- Covers and diffuses the LED strip on the left rim of a toy drone's foam disc; it is the first thing to hit a wall.
- Datum: disc axis and floor. Angles from −X, positive toward the tail. Cover −73° to 60°.
- Foam rim: radius 96.5, z 24.25 to 29.25. Outer skin: z 30.8 at radius 93.5, falling 0.266 mm per mm outward; the seat lies 0.75 below it, from radius 93.4.
- Holes through the foam: 3.6 mm, radius 90, at −67°, −23°, 23° and 56°, each in a 7.2 mm round recess, 0.75 deep, open to the rim.
- Closing plate below: top at z 24.25, out to radius 100. Its 1.4 mm tapping screws reach 4.25 mm up in those holes. Its tongues, 5 wide and 1.6 high, stand at radius 99.25 to 100, at ±23° and ±47°.
- LEDs: fronts at radius 97.7, z 25.6 to 27.6.
- 100,000 a year; straight-opening moulds.

Light has to pass, and the rim has to bend on a wall rather than crack. Natural polypropylene does both: it is milky and tough. The wall is 0.75 mm, which fills the foam's recess flush with the skin.

The section follows the skin, turns over a shoulder and drops to radius 100 at the seam. That leaves about 1.5 mm between LEDs and wall, so each LED shows as a soft spot rather than an even line. End walls close the channel.

Four ears reach in to radius 86.5. At radius 90 each carries a post that tapers from 3.2 to 2.9 mm and passes through the foam to the closing plate, so the screws clamp plastic to plastic and do not crush the foam. The pilots are 1.15 mm at the mouth and 6.2 mm deep, for 4.25 mm of screw. Notches 5.6 mm wide and 1.7 mm high take the plate's tongues. Every hollow opens downward, along the pull.

The model, in FreeCAD:

```python
"""Upper light rail left."""

import math
import FreeCAD as App
import Part
from FreeCAD import Vector

DISC_R = 100
DRAFT = 1
PILOT_D = 1.1
PILOT_DEPTH = 5.6
RAIL_IN_R, RAIL_TOP_Z, RAIL_BOTTOM_Z, RAIL_T = 93.5, 30.8, 23.5, 0.75
LIP_R = 96.5
SEAM_Z = RAIL_BOTTOM_Z + RAIL_T
SKIN_IN = (70.2, 37)  # the outer skin falls from here to the rail
RAIL_FROM, RAIL_TO = -73, 60
TAB_ANGLES, TAB_R, TAB_D = (-67, -23, 23, 56), 90, 7
CATCH_ANGLES, CATCH_W, CATCH_H = (-47, -23, 23, 47), 5, 1.6
POST_D = 3.2
ORIGIN, UP = Vector(0, 0, 0), Vector(0, 0, 1)


def tan(angle):
    return math.tan(math.radians(angle))


def polar(r, angle):
    return r * math.cos(math.radians(angle)), r * math.sin(math.radians(angle))


def outline(points):
    """A closed polygon."""
    return Part.makePolygon(points + points[:1])


def oblong(x0, x1, y0, y1, z=0):
    return outline([Vector(x0, y0, z), Vector(x1, y0, z), Vector(x1, y1, z), Vector(x0, y1, z)])


def stud(x, y, d, z0, z1, draft):
    """A round boss or hole, d across at z0, that narrows by the draft toward z1."""
    r0, r1 = d / 2, d / 2 - abs(z1 - z0) * tan(draft)
    low, high = (r0, r1) if z1 > z0 else (r1, r0)
    return Part.makeCone(low, high, abs(z1 - z0), Vector(x, y, min(z0, z1)))


def drafted(x0, x1, y0, y1, z, amount, draft):
    """A level oblong drawn up, narrowing by the draft."""
    d = amount * tan(draft)
    wide = oblong(x0, x1, y0, y1, z)
    narrow = oblong(x0 + d, x1 - d, y0 + d, y1 - d, z + amount)
    return Part.makeLoft([wide, narrow], True, True)


def skin_z(r):
    """Height of the disc's outer skin."""
    return SKIN_IN[1] + (r - SKIN_IN[0]) * (RAIL_TOP_Z - SKIN_IN[1]) / (RAIL_IN_R - SKIN_IN[0])


def turned(wire, start=0, arc=360):
    """A profile in the XZ plane swept about Z."""
    return Part.Face(wire).revolve(ORIGIN, UP, arc).rotated(ORIGIN, UP, start)


def over_skin(depth=0):
    """All that lies above the outer skin, and that deep in it."""
    r0, r1 = SKIN_IN[0] + 0.3, DISC_R + 5
    return turned(outline([
        Vector(r0, 0, skin_z(r0) - depth),
        Vector(r1, 0, skin_z(r1) - depth),
        Vector(r1, 0, 50),
        Vector(r0, 0, 50),
    ]))


def tab_outline(angle):
    """One of the round ears by which a rail grips the foam."""
    r, neck, root = TAB_D / 2, TAB_D / 2 - 0.3, RAIL_IN_R + 0.6
    ear = Part.Arc(Vector(TAB_R + 1.2, neck, 0), Vector(TAB_R - r, 0, 0), Vector(TAB_R + 1.2, -neck, 0)).toShape()
    left, right = [
        Part.Arc(
            Vector(TAB_R + 1.2, s * neck, 0),
            Vector(TAB_R + 2.6, s * (neck + 0.4), 0),
            Vector(RAIL_IN_R - 0.1, s * (neck + 2.2), 0),
        ).toShape()
        for s in (1, -1)
    ]
    back = Part.makePolygon([
        Vector(RAIL_IN_R - 0.1, -neck - 2.2, 0),
        Vector(root, -neck - 2.2, 0),
        Vector(root, neck + 2.2, 0),
        Vector(RAIL_IN_R - 0.1, neck + 2.2, 0),
    ])
    return Part.Face(Part.Wire([ear, right] + back.Edges + [left])).rotated(ORIGIN, UP, angle)


def rail_profile(inset=0):
    """The upper rail's outside, from its inner edge over the shoulder down to the seam."""
    r, shoulder = DISC_R - inset, DISC_R - 2.2
    return [
        Vector(TAB_R - TAB_D, 0, skin_z(TAB_R - TAB_D) - inset),
        Vector(shoulder, 0, skin_z(shoulder) - inset),
        Vector(r - 0.1, 0, 27.4),
        Vector(r, 0, SEAM_Z),
    ]


def tangent_arc(a, b, c):
    """An arc from b to c that carries on the line from a to b."""
    along = (b - a) * (1 / (b - a).Length)
    length = (c - b).Length
    chord = (c - b) * (1 / length)
    middle = b + (along + chord) * (length / 2 / (1 + along.dot(chord)))
    return Part.Arc(b, middle, c).toShape()


def catch_notches():
    notch = drafted(DISC_R - 2, DISC_R + 1, -CATCH_W / 2 - 0.3, CATCH_W / 2 + 0.3, SEAM_Z, CATCH_H + 0.1, 5)
    return [notch.rotated(ORIGIN, UP, angle) for angle in CATCH_ANGLES]


def rail_ends():
    """Two walls that close the strip's channel."""
    _, b, c, e = rail_profile(RAIL_T / 2)
    r, arc = LIP_R + 0.2, math.degrees(RAIL_T / LIP_R)
    section = outline([
        Vector(r + 0.1, 0, SEAM_Z), e, c, c + Vector(-0.55, 0, 1.15), b,
        Vector(r, 0, skin_z(r) - RAIL_T / 2),
    ])
    return [turned(section, start, arc) for start in (RAIL_FROM, RAIL_TO - arc)]


def make_upper_rail_right():
    """Milky diffuser over the strip. Four posts pass through the foam and take the lower rail's screws."""
    sides = []
    for inset in (0, RAIL_T):
        a, b, c, d = rail_profile(inset)
        sides.append([Part.makeLine(a, b), tangent_arc(a, b, c), Part.makeLine(c, d)])
    outer, inner = sides
    top, seam = [Part.makeLine(rail_profile()[k], rail_profile(RAIL_T)[k]) for k in (0, -1)]
    rail = turned(Part.Wire(outer + [seam] + inner[::-1] + [top]), RAIL_FROM, RAIL_TO - RAIL_FROM)

    inside = Part.makeCylinder(RAIL_IN_R, 40).rotated(ORIGIN, UP, 180)
    inside = inside.cut([tab_outline(angle).extrude(Vector(0, 0, 40)) for angle in TAB_ANGLES])
    rail = rail.cut(inside)

    above = over_skin(RAIL_T / 2)
    posts = [stud(*polar(TAB_R, angle), POST_D, 32.5, SEAM_Z, DRAFT).cut(above) for angle in TAB_ANGLES]
    pilots = [pilot(*polar(TAB_R, angle), SEAM_Z, SEAM_Z + PILOT_DEPTH + 0.6) for angle in TAB_ANGLES]
    rail = rail.fuse(posts + rail_ends()).removeSplitter()
    return rail.cut(pilots + catch_notches())


def make_upper_rail_left():
    return make_upper_rail_right().mirror(ORIGIN, Vector(1, 0, 0))


def pilot(x, y, z0, z1):
    """A screw's drafted hole, from below."""
    return stud(x, y, PILOT_D + 0.05, z0, z1, 0.7)


result = make_upper_rail_left()
Part.show(result)
```
